- Job: carries motor and speed controller at the tip of an octocopter's arm.
- Datum: motor axis and arm axis; heights up.
- Arm tube: 35 mm outside, 33.4 mm bore, ends 64 mm inboard. A 3 mm pin from below, 84 mm inboard, sets the angle.
- Motor plate: 88 mm disc, underside at +13 mm, dropped in from above. Four M3 screws from below on a 37.5 mm radius, at 45° to the arm, each in a metal sleeve 6 x 22 mm with an 8.5 mm head.
- Controller: 56 x 32 mm, hangs to -9.6 mm; leads loop under it. Its two lugs reach 35.5 mm to the sides, with their undersides at +8 mm.
- Motor skirt: 87 mm, spinning, from +22 mm.
- The motor draws cooling air up through the pod: at least 1,000 mm² of inlet.
- Lead socket, 9 x 19 mm, between arm and pod; no water into the arm.
- 85 N lift, 2.8 N m torque. The motor must not nod below 63 Hz.
- Rain, sun; 240 a year.

Stiffness decides the inside. A plain bowl would let the motor nod on its thin wall, so a 3 mm rib runs from each side of the neck to the near screw post. A 2 mm rib goes on under the controller's lug to the far post. I estimate 80 to 100 Hz, less when warm; that is to be tested.

Sintered PA12 builds bowl, ribs and posts in one piece with no tool, and is then painted. The bowl is 110 mm across and 51 mm high, with a 1.8 mm wall and an 89.5 mm mouth that passes the plate and clears the skirt. Webs of 2 mm tie the posts to the wall and centre the plate.

The posts are counterbored for the metal sleeves, so the screws never squeeze nylon. The neck ends in a 33.1 mm lap, 32 mm long, bonded into the tube.

Five floor slots, 60 x 4 mm, give about 1,180 mm² for air and let rain out. A 3 mm bulkhead holds the lead socket and closes the arm.

The model, in CadQuery:

```python
"""Pod."""

import math
import cadquery as cq

MOTOR_R = 1000
GLUE = 0.15
OUTER_D = 35
OUTER_WALL = 0.8
OUTER_END = 936
POD_D, POD_TOP, POD_BOTTOM, POD_SIDE_R, POD_EDGE_R, POD_WALL, POD_MOUTH_D = 110, 26, -25, 48, 12, 1.8, 89.5
POD_NECK_R = 15
POD_LAP = 32
POD_BORE = 26.5
POD_PIN_X = -84
BULKHEAD_T = 3
LEAD_PLUG = (9, 19)
POST_R, POST_D, POST_BORE_D, POST_WEB_T, POST_WEB_Z = 37.5, 11.5, 9, 2, -12
POD_RIB_T, POD_RIB_Y, POD_TIE_Z = 3, 14, 5  # a rib runs from each side of the neck to the near post, and on under the controller's lug to the far one
POST_SLEEVE_D, POST_SLEEVE_L, POST_SLEEVE_HEAD = 6, 22, (8.5, 1.5)  # the pod screws clamp these, not the nylon
INLET_L, INLET_W, INLET_PITCH, INLETS = 60, 4, 7.5, 5  # slots in the floor let the cooling air in and the rain out
MOUNT_D = 88
MOUNT_T = 3
MOUNT_Z = 13
MOUNT_PLAY = 0.2
MOTOR_Z = MOUNT_Z + MOUNT_T
CLOSE_FIT = 3.2


def sin(angle):
    return math.sin(math.radians(angle))


def cos(angle):
    return math.cos(math.radians(angle))


def polar(r, angle):
    return r * cos(angle), r * sin(angle)


POSTS = [polar(POST_R, 45 + 90 * k) for k in range(4)]
POST_SEAT = MOUNT_Z - POST_SLEEVE_L
SMALL_LAP_R = OUTER_D / 2 - OUTER_WALL - GLUE


def bowl(wall, top):
    """The pod's round body, set in by wall."""
    low = POD_BOTTOM + wall
    side_x, side_r = POD_D / 2 - POD_SIDE_R, POD_SIDE_R - wall
    # centre of the edge's rounding, from the centre of the side's arc
    edge_z = POD_BOTTOM + POD_EDGE_R
    edge_x = math.sqrt((POD_SIDE_R - POD_EDGE_R) ** 2 - edge_z**2)
    k = side_r / (POD_SIDE_R - POD_EDGE_R)
    return (
        cq.Workplane("XZ")
        .moveTo(0, low)
        .lineTo(side_x + edge_x, low)
        .tangentArcPoint((side_x + k * edge_x, k * edge_z), relative=False)
        .threePointArc((side_x + side_r, 0), (side_x + math.sqrt(side_r**2 - top**2), top))
        .lineTo(0, top)
        .close()
        .revolve(360, (0, 0, 0), (0, 1, 0))
    )


def rod(x, r, length):
    """A round bar along the neck, from x."""
    return cq.Workplane("YZ", origin=(x, 0, 0)).circle(r).extrude(length)


neck = OUTER_END - MOTOR_R
web = [(POST_R, POST_WEB_Z), (POD_D / 2 - 2.5, POST_WEB_Z), (POD_D / 2 - 1, 0), (POD_D / 2 - 3.5, MOTOR_Z), (MOUNT_D / 2 + 4 * MOUNT_PLAY, MOTOR_Z),
       (MOUNT_D / 2 + MOUNT_PLAY, MOUNT_Z), (POST_R, MOUNT_Z)]
root, post = cq.Vector(-POD_D / 2, POD_RIB_Y), cq.Vector(*POSTS[1])
run = post - root
ribs = (
    cq.Workplane("XY", origin=(0, 0, POD_BOTTOM))
    .center((root.x + post.x) / 2, (root.y + post.y) / 2)
    .slot2D(run.Length + POD_RIB_T, POD_RIB_T, math.degrees(math.atan2(run.y, run.x)))
    .extrude(MOUNT_Z - POD_BOTTOM)
)
tie = cq.Workplane("XY", origin=(0, post.y, POD_BOTTOM)).box(
    -2 * post.x, POST_WEB_T, POD_TIE_Z - POD_BOTTOM, centered=(True, True, False)
)
ribs = ribs.union(tie).intersect(bowl(POD_WALL / 2, POD_TOP)).mirror("XZ", union=True)

pod = bowl(0, POD_TOP).union(rod(neck, OUTER_D / 2, -neck / 2))
pod = pod.edges("%BSPLINE").fillet(POD_NECK_R)
pod = pod.union(rod(neck, SMALL_LAP_R, -POD_LAP))  # the lap that is bonded into the outer tube
pod = pod.edges("<X").chamfer(1)
pod = pod.cut(bowl(POD_WALL, POD_TOP - POD_WALL))
pod = pod.union(
    cq.Workplane("XY", origin=(0, 0, POD_BOTTOM + POD_WALL / 2))
    .pushPoints(POSTS)
    .circle(POST_D / 2)
    .extrude(MOUNT_Z - POD_BOTTOM - POD_WALL / 2)
)
for k in range(4):  # webs tie the posts to the wall, and centre the motor plate
    pod = pod.union(
        cq.Workplane("XZ")
        .polyline(web)
        .close()
        .extrude(POST_WEB_T / 2, both=True)
        .rotate((0, 0, 0), (0, 0, 1), 45 + 90 * k)
    )
pod = pod.union(ribs)  # they carry the motor's moment into the neck, so that it doesn't nod on the thin wall
pod = pod.cut(
    cq.Workplane("XY", origin=(0, 0, POD_TOP)).circle(POD_MOUTH_D / 2).extrude(1.5 * POD_WALL, both=True)
)
pod = pod.cut(rod(neck - POD_LAP, POD_BORE / 2, POD_LAP))
pod = pod.cut(rod(neck + BULKHEAD_T, POD_BORE / 2, -neck / 2))
pod = pod.cut(  # the socket for the controller's leads is potted in here
    cq.Workplane("YZ", origin=(neck, 0, 0))
    .rect(LEAD_PLUG[1] + 0.6, LEAD_PLUG[0] + 0.6)
    .extrude(BULKHEAD_T)
    .edges("|X")
    .fillet(2)
)
underside = cq.Workplane(cq.Plane((0, 0, POD_BOTTOM), (1, 0, 0), (0, 0, -1)))
pod = (
    pod.copyWorkplane(underside)
    .pushPoints(POSTS)
    .cboreHole(
        POST_SLEEVE_D + 2 * GLUE,
        POST_BORE_D,
        POST_SEAT + POST_SLEEVE_HEAD[1] + GLUE - POD_BOTTOM,
        MOUNT_Z - POD_BOTTOM,
    )
)
pod = pod.cut(
    cq.Workplane("XY", origin=(0, 0, POD_BOTTOM))
    .rarray(INLET_L, INLET_PITCH, 1, INLETS)
    .slot2D(INLET_L, INLET_W)
    .extrude(POD_WALL)
)
pod = pod.cut(  # a pin clocks the pod to the tube
    cq.Workplane("XY", origin=(POD_PIN_X, 0, -OUTER_D / 2)).circle(CLOSE_FIT / 2).extrude(OUTER_D / 2)
)

result = pod
```
